At the end of a still feed tube, a tip must deliver 500 cc/min of paint on the axis of a cup spinning round it at 70,000 rpm, and be renewable when worn; 100 are needed a year. The tube's end is z = 0: it is 9 mm outside, with an M5 thread from 2 to 9 mm deep and a 5.6 mm recess in its first 2 mm for a 4 x 1 mm O-ring. Ahead, the spinning parts leave a 13 mm bore to z 4.5, an M12 thread to z 5.5, then a 5 mm bore that widens from z 15 to 8 mm at z 16.5, and a deflector's point stands at z 16.7; paint and solvent arrive at up to 8 bar.

The tip must reach deep into the spinning bore without touching it. A 3.5 mm nose leaves 0.75 mm all round in the 5 mm bore and ends at z 15.5. There the bore has begun to widen, and the deflector's point is 1.2 mm ahead, so the jet meets it before it can spread back.

The body is 9 mm across, like the tube, and only 4 mm long, which leaves 1.5 mm before the narrow bore begins. Two flats 7 mm apart take a spanner.

Most of the passage is a 2 mm hole drilled from behind. Only the last length is 1.2 mm, where 500 cc/min runs at 7.4 m/s. A short fine hole is easier to drill and to clean than one through the whole tip.

Behind the shoulder, a 4 mm neck carries the O-ring, which keeps paint from creeping out of the thread. Stainless 303 stands the solvents and turns well from bar.

The part in CadQuery (millimetres):

```python
"""Fluid tip."""

import math
import cadquery as cq

EDGE, SMALL_EDGE = 0.5, 0.3
POINT = 140  # drill points
THREAD_NOSE = 2
FEED_D = 9
TIP_THREAD, TIP_THREAD_L, TIP_BODY_L, TIP_FLATS, TIP_NOSE_D, TIP_L, TIP_BORE, TIP_ORIFICE, TIP_LAND = 5, 7, 4, 7, 3.5, 15.5, 2, 1.2, 3.5
TIP_NECK = 4


def point_length(d, angle=POINT):
    return d / 2 / math.tan(math.radians(angle / 2))


def drilled(d, depth):
    """A blind hole with its drill's point, up from z = 0."""
    return (
        cq.Workplane("XZ")
        .polyline([(0, 0), (d / 2, 0), (d / 2, depth), (0, depth + point_length(d))])
        .close()
        .revolve(360, (0, 0), (0, 1))
    )


flats = (
    cq.Workplane("XY", origin=(0, 0, 1))
    .rarray(1, TIP_FLATS + FEED_D, 1, 2)
    .rect(FEED_D, FEED_D)
    .extrude(TIP_BODY_L)
)

tip = (
    cq.Workplane("XY")
    .circle(FEED_D / 2).extrude(TIP_BODY_L)
    .edges("<Z").chamfer(SMALL_EDGE)
    .edges(">Z").chamfer(EDGE)
    .faces(">Z").workplane().circle(TIP_NOSE_D / 2).extrude(TIP_L - TIP_BODY_L)
    .edges(">Z").chamfer(EDGE)
    .faces("<Z").workplane().circle(TIP_NECK / 2).extrude(THREAD_NOSE)
    .faces("<Z").workplane().circle(TIP_THREAD / 2).extrude(TIP_THREAD_L - THREAD_NOSE)
    .edges("<Z").chamfer(EDGE)
    .faces("<Z").workplane().hole(TIP_ORIFICE)
    .cut(drilled(TIP_BORE, TIP_THREAD_L + TIP_L - TIP_LAND).translate((0, 0, -TIP_THREAD_L)))
    .cut(flats)
)

result = tip
```
